Hang a 320 g trip solenoid beside a steel partition, with its plunger pushing upward with about 30 N. Measure out from the partition, back from the solenoid's front face, and up from the top of its case. The plunger's axis is 17.5 mm out, and the case fills the space from 2.5 to 32.5 mm out. Its front face has two M4 holes on that axis, 10 and 40 mm below the top. The partition has two M5 holes, 29.5 mm back, 10 and 30 mm above the top. A cover lies 6.5 mm in front of the solenoid's face. The plunger's reach must be adjustable by 1.5 mm either way. One goes in each of 1,500 breakers a year.

The holes lie on two faces at right angles, so the piece is an L of 3 mm S235, laser-cut with one bend and zinc-plated.

Only 2.5 mm separate case and partition, so a 3 mm leg can't pass between them. The partition's leg therefore sits wholly above the solenoid, starting 2 mm over its case. It is 36 mm high and has two 5.5 mm holes for M5 screws. The front leg runs on downward as a 27 mm wide tongue in front of the case, to 8 mm below the lower M4 hole.

There the M4 holes become upright slots, 4.5 mm wide and 7.5 mm long, which give the 1.5 mm of adjustment each way. The cover limits the thickness: 3 mm of sheet and a low 3.1 mm pan head use 6.1 of the 6.5 mm.

The model, in CadQuery:

```python
"""Trip bracket. Screwed to one partition; the trip solenoid hangs on its leg.

Drawn where it stands in the breaker: the partition's face is at x = -52.5, and out is -x;
the solenoid's front face is at y = 10.5, and back is +y; the top of its case is at z = 177.
"""

import cadquery as cq

WALL_XS = (-182, -50, 50, 182)
WALL_T = 5
BAY_IN = WALL_XS[2] + WALL_T / 2
BUTTON_X = 70
UNIT_W = 33  # the solenoid's case, front to back
TRIP_COIL = (27, 177)
COIL_HOLES = (10, 40)
TRIP_COIL_SCREWS = [(-BUTTON_X, TRIP_COIL[1] - s) for s in COIL_HOLES]
TRIP_BRACKET_T, TRIP_BRACKET_ZS, TRIP_BRACKET_SCREWS = 3, (179, 215), [(40, 187), (40, 207)]
TRIP_BRACKET_Y = TRIP_COIL[0] - UNIT_W / 2 - TRIP_BRACKET_T

t, front, (low, high), rear, end = TRIP_BRACKET_T, TRIP_BRACKET_Y, TRIP_BRACKET_ZS, TRIP_BRACKET_SCREWS[0][0] + 9, -BUTTON_X - 17

# bent sheet, inside radius t
sheet = (
    cq.Workplane("XY", origin=(0, 0, low))
    .moveTo(end, front)
    .lineTo(-BAY_IN - 2 * t, front)
    .tangentArcPoint((-BAY_IN, front + 2 * t), relative=False)
    .lineTo(-BAY_IN, rear)
    .lineTo(-BAY_IN - t, rear)
    .lineTo(-BAY_IN - t, front + 2 * t)
    .tangentArcPoint((-BAY_IN - 2 * t, front + t), relative=False)
    .lineTo(end, front + t)
    .close()
    .extrude(high - low)
)

foot = TRIP_COIL_SCREWS[1][1] - 8
leg = (
    cq.Workplane("XY")
    .box(-BUTTON_X + 10 - end, t, high - 5 - foot, centered=False)
    .edges("|Y")
    .fillet(3)
    .translate((end, front, foot))
)

# to set the plunger's reach
slots = (
    cq.Workplane("XZ", origin=(0, front, 0))
    .pushPoints(TRIP_COIL_SCREWS)
    .slot2D(3 + 4.5, 4.5, 90)
    .extrude(-t)
)

screw_holes = (
    cq.Workplane("YZ", origin=(-BAY_IN - t, 0, 0))
    .pushPoints(TRIP_BRACKET_SCREWS)
    .circle(5.5 / 2)
    .extrude(t)
)

result = sheet.union(leg).cut(slots).cut(screw_holes)
```
